- Holds up the foot of a circuit breaker's toggle. When a pawl releases it, it swings and the contacts open.
- Datum: the 11.94 mm shaft on which it rocks; (y rearward, z up), mm. Sleeves on the shaft leave 8.4 of width.
- Toggle's spindle: 8.03 diameter, pressed into the part at (-52, 0). Links run beside it, 9 apart.
- Closed, the toggle's 8 mm knee pin rests on the part at (7.8, 27.9), from above.
- The pawl's roller, 14 diameter and 8 wide, blocks it at (-13, 82), pushing 47° below rearward. It lifts to release.
- Released, the spindle's end drops 22° onto a 12 mm bar at (-52, -40). Reset, the part may go 0.6° too far, to a 12 mm bar at (35, 40).
- A 10 mm lever finger rises to (-8, -19) while the springs are being charged. The closing spring's cap, 16 diameter, sits on it in the part's plane; there it points 12° above forward and ends 6 past the finger's middle.
- The contacts' crank, 5 thick, also swings in the part's plane. Its hub is 30 across, at (40, 88); with the contacts open, its 18 mm eye stands at (28.3, 60.4).
- Load: an estimated 20 N m; 8,000 operations.
- Dry indoor air; 20,000 a year.

Spindle, knee pin and pawl roller all act in one plane, so a flat lever can meet all three. It is a U: the front arm carries the spindle, and the rear arm rises behind the knee to the roller. I fine-blank it from 16MnCr5, which gives square working edges, then case-harden it, grind the fits and zinc plate it. Within four hours of plating I bake it, below its tempering temperature, or hydrogen could crack the hard case.

It is 8 thick, with 0.2 beside each sleeve, and so meets the roller over its full width. The roller's thrust passes 46 from the shaft, and 20 N m / 0.046 m is about 430 N. On a corner of 3 mm radius that makes roughly 1000 N/mm², hence the hard case.

Behind that corner the crown is an arc about the shaft, of 77.9 radius. Once lifted, the roller rides on it at constant height while the part swings.

A hollow of 6 radius in the rear arm stops the knee pin. Rounded lobes land on the two bars, and a hollow of 9 radius under the front arm clears the lever finger and the spring's cap. The cap passes the hub round the shaft with only 0.7 to spare, so the hub can't grow. A hollow of 12 radius at the back of the rear arm clears the crank, by 1.9 at the least.

CAD program (build123d, mm):

```python
"""Trip member. A U that rocks on the main shaft: the toggle stands on its front arm, the opening pawl's roller holds its rear one.
Points are (rearward, up) from the breaker's origin, where the shaft is at MAIN. The finished solid has the shaft's axis at its own origin, x rearward, y up and its thickness along z."""

from math import acos, atan2, cos, degrees, dist, radians, sin
from build123d import *

def polar(centre, radius, angle):
    return centre[0] + radius * cos(radians(angle)), centre[1] + radius * sin(radians(angle))


def bearing(a, b):
    return degrees(atan2(b[1] - a[1], b[0] - a[0]))


def swung(point, centre, angle):
    return polar(centre, dist(centre, point), bearing(centre, point) + angle)


def meet(a, radius_a, b, radius_b, side=1):
    """Where two links from a and b meet, left (1) or right (-1) of the line from a to b."""
    span = dist(a, b)
    return polar(a, radius_a, bearing(a, b) + side * degrees(acos((radius_a**2 + span**2 - radius_b**2) / (2 * radius_a * span))))


MAIN = (-51, 79)
SPINDLE = (-103, 79)
LOW_BAR = (-103, 39)
STOP_BAR = (-16, 119)
BAR_D = 12
MAIN_D = 12
TRIP_T = 8
LEVER_SWING = 44
TRIP_SWING = 22
UPPER_LINK = 66
TOGGLE_ANGLE = 25
KNEE = polar(SPINDLE, UPPER_LINK, TOGGLE_ANGLE)  # 5 degrees past centre
PIN_D = 8
TRACK_D = 14
PAWL_ROLLER, PAWL_THRUST = polar(MAIN, 83, 99), -47  # the trip member bears on it from this side, 9.7 off the pawl's pivot
TRIP_RESET = 0.6
FINGER_D = 10
SADDLE_T = 8
FINGER = meet(SPINDLE, 48, LOW_BAR, (FINGER_D + BAR_D) / 2 + SADDLE_T)


def lobes(*circles):
    """A lever's outline: tangents from circle to circle (u, v, radius), anticlockwise. A negative radius is a hollow, 0 a corner."""
    normals = [bearing(a, b) - degrees(acos(max(-1, min(1, round((a[2] - b[2]) / dist(a[:2], b[:2]), 9))))) for a, b in zip(circles, circles[1:] + circles[:1])]
    with BuildSketch() as sketch:
        with BuildLine():
            for k, here in enumerate(circles):
                after, start, end = circles[(k + 1) % len(circles)], normals[k - 1], normals[k]
                sweep_angle = (end - start) % 360 if here[2] > 0 else -((start - end) % 360)
                if here[2]:
                    ThreePointArc(*(polar(here, here[2], start + sweep_angle * share) for share in (0, 0.5, 1)))
                if dist(leave := polar(here, here[2], end), arrive := polar(after, after[2], end)) > 1e-4:
                    Line(leave, arrive)
        make_face()
    return sketch.sketch


def discs(diameter, *centres):
    with BuildSketch() as sketch:
        with Locations(*centres):
            Circle(diameter / 2)
    return sketch.sketch


def blank(origin, outline, *holes):
    """The sketch of a flat piece, drawn in the side view and brought to its own pivot."""
    with BuildSketch() as sketch:
        with Locations((-origin[0], -origin[1])):
            add(outline)
            for hole in holes:
                add(hole, mode=Mode.SUBTRACT)
    return sketch.sketch


corner = polar(PAWL_ROLLER, TRACK_D / 2 + 3, PAWL_THRUST)
crown = dist(MAIN, corner) + 3
toe = swung(LOW_BAR, MAIN, -TRIP_SWING)
outline = lobes((SPINDLE[0] - 4, SPINDLE[1] + 1, 10), (toe[0], toe[1] + BAR_D / 2 + 3, 3), (*swung(swung(FINGER, SPINDLE, LEVER_SWING), MAIN, -TRIP_SWING - 8), -9),
                (*MAIN, 11.5), (-32, 100, 6), (*swung(polar(STOP_BAR, BAR_D, 170), MAIN, TRIP_RESET), BAR_D / 2),
                (-22.5, 140, -12), (*polar(MAIN, crown - 2, 77), 2), (*MAIN, crown), (*corner, 3), (-62, 146, 3), (*polar(KNEE, 2, TOGGLE_ANGLE + 90), -PIN_D / 2 - 2), (-62, 98, -8))
with BuildPart() as member:
    extrude(blank(MAIN, outline, discs(MAIN_D, MAIN), discs(PIN_D, SPINDLE)), TRIP_T)

result = member.part
```
